- Carries the air valves of a sack gripper beside a robot's wrist.
- Datum: the lower of two M6 threads in a flat pad on the wrist. The second is 20 mm above it, and both are 14 mm deep.
- The pad ends about 8 mm to the right of these threads. The valves must hang beyond it, so that hoses can leave on all sides.
- Valve block: 50 wide, 72 high and 34 deep, 0.4 kg with its six fittings, of which four stand 20 mm out of its front up to 14 mm from its middle line, and two 20 mm out of its top; its middle is 38 mm right of and 36 above the datum. Two M5 screws pass through it, at (38, 12) and (38, 60).
- One person must be able to change the block from the front, with one tool.
- Load: the arm's jerks, and 100 N from a snagged hose.
- Corrosive dust. 300 a year.

All the holes lie in one plane, so a flat laser-cut plate will do. It needs no bends and no tooling.

The thickness comes from the threads. The valve's screws can't have nuts behind them, so they are tapped into the plate, and 6 mm gives an M5 thread 1.2 diameters. Strength then comes with it: a hose that pulls 100 N at its fitting, up to 77 mm away, bends the plate at the line of its fixing screws with 100 x 77 / 461 = 17 MPa. Thin sheet with pressed-in nuts would save some grams, but pressing would only take the place of tapping, and the nuts are two more parts to buy.

The plate measures 79 x 90 mm. It backs the whole valve block and stands 5 to 6 mm past it at the right and at the top. Two 6.6 mm holes take the M6 screws. Corners have a 5 mm radius, and powder coat keeps the dust off the S235, with the threads masked.

The part in FreeCAD (millimetres):

```python
"""Valve plate, seen from the front: X points right, Y up, and Z = 0 lies on the pad. The datum, the lower M6 thread, is at X 288, Y -14."""

import FreeCAD as App
import Part
from FreeCAD import Vector

CLAMP_PLATE = 6
CLEAR = {3: 3.4, 4: 4.5, 5: 5.5, 6: 6.6, 8: 9, 10: 11, 12: 13.5, 16: 17.5, 20: 22}


def block(x, y, radius, thick):
    box = Part.makeBox(x[1] - x[0], y[1] - y[0], thick, Vector(x[0], y[0], 0))
    corners = [e for e in box.Edges if e.BoundBox.ZLength > thick / 2]
    return box.makeFillet(radius, corners)


def drill(shape, points, d, thick):
    """Cuts through holes in the plate; threads are plain, at the major diameter."""
    tools = [Part.makeCylinder(d / 2, thick + 2, Vector(x, y, -1)) for x, y in points]
    return shape.cut(tools)


VALVE_PLATE_SCREWS = [(288, -14), (288, 6)]

VALVE_AT = (326, 22)
VALVE_SCREWS = [(0, -24), (0, 24)]
VALVE_PLATE_THREADS = [(VALVE_AT[0] + x, VALVE_AT[1] + y) for x, y in VALVE_SCREWS]

plate = block((277, 356), (-26, 64), 5, CLAMP_PLATE)
plate = drill(plate, VALVE_PLATE_SCREWS, CLEAR[6], CLAMP_PLATE)
plate = drill(plate, VALVE_PLATE_THREADS, 5, CLAMP_PLATE)

result = plate
Part.show(result)
```
